Inside the robot's upper arm, two upright plates need a cross-piece that holds the motor unit which twists the arm. Two per robot, 400 a year.

Datum: the arm's axis, with z = 0 where the motor unit's flange seats from below. The unit has a 58 mm body that goes up through your piece and an 80 mm flange with M3 screws on a 73 mm circle, at 0, 45, 135, 180, 225 and 315° from the front-to-back line. The plates stand in front and behind, their inner faces 43 mm from the axis. Each has a groove 1.5 mm deep from z 0 to 8, and M5 screws through it at x ±26, z 4.

The unit twists with 30 Nm at peak, and the loaded arm below adds about 25 Nm of bending. The arm's cover leaves 42 mm to each side.

Thirty newton-metres of twist, shared by plates 86 mm apart, puts about 350 N sideways on each end. The ends go into the plates' grooves, which take the bending as pressure on their edges. The grooves are open sideways, so the clamping of the M5 screws holds the twist.

I mill it from 6061 plate, 8 mm thick to fill the grooves and 89 mm from end to end. The 58 mm bore has a small lead-in and centres the motor unit; six M3 threads hold its flange. The width is 74 mm. That leaves 8 mm of metal beside the bore and 5 mm of air to the cover, and the flange may overhang a little because no screw sits at the sides.

The M5 threads run 11 mm into the 8 mm edge and their drill points stop about 2.5 mm short of the M3 holes.

CAD program (CadQuery, mm):

```python
"""Twist ring. The origin is on the arm's axis at the shoulder; the brief's z = 0 lies at z = -135 here."""

import cadquery as cq

TWIST_Z = -161
SHOULDER_HALF = 42
BODY = 58  # motor housing
GEAR = 21  # depth of the reducer
BOLTS = 73  # bolt circle to the link that carries it
BOLT = 3
FLANGE = 5
LEAD_IN = 0.4
GROOVE = 1.5
ARM_PLATE_R = 37
ARM_TIE_X = 26
METRIC = {5: (0.8, 4.2)}  # pitch and tapping drill

TWIST_SEAT = TWIST_Z + GEAR + FLANGE
ARM_IN = SHOULDER_HALF + 1

ring = (
    cq.Workplane("XY", origin=(0, 0, TWIST_SEAT))
    .box(2 * ARM_PLATE_R, 2 * (ARM_IN + GROOVE), 8, centered=(True, True, False))
    .edges("|Z")
    .fillet(2)
)

# Bore and threads that take a module by its flange.
ring = (
    ring.faces("<Z")
    .workplane(origin=(0, 0, 0))
    .hole(BODY)
    .faces("<Z")
    .edges(cq.selectors.RadiusNthSelector(-1))
    .chamfer(LEAD_IN)
)
ring = (
    ring.faces("<Z")
    .workplane(origin=(0, 0, 0))
    .polarArray(BOLTS / 2, 45, 360, 4)
    .hole(BOLT)
    .pushPoints([(0, BOLTS / 2), (0, -BOLTS / 2)])
    .hole(BOLT)
)

# A blind thread is drilled three pitches deeper.
pitch, drill = METRIC[5]
ties = [(ARM_TIE_X, 0), (-ARM_TIE_X, 0)]
for edge in ("<Y", ">Y"):
    ring = (
        ring.faces(edge)
        .workplane(origin=(0, 0, TWIST_SEAT + 4))
        .pushPoints(ties)
        .hole(5, 11)
        .pushPoints(ties)
        .hole(drill, 11 + 3 * pitch)
    )

result = ring
```
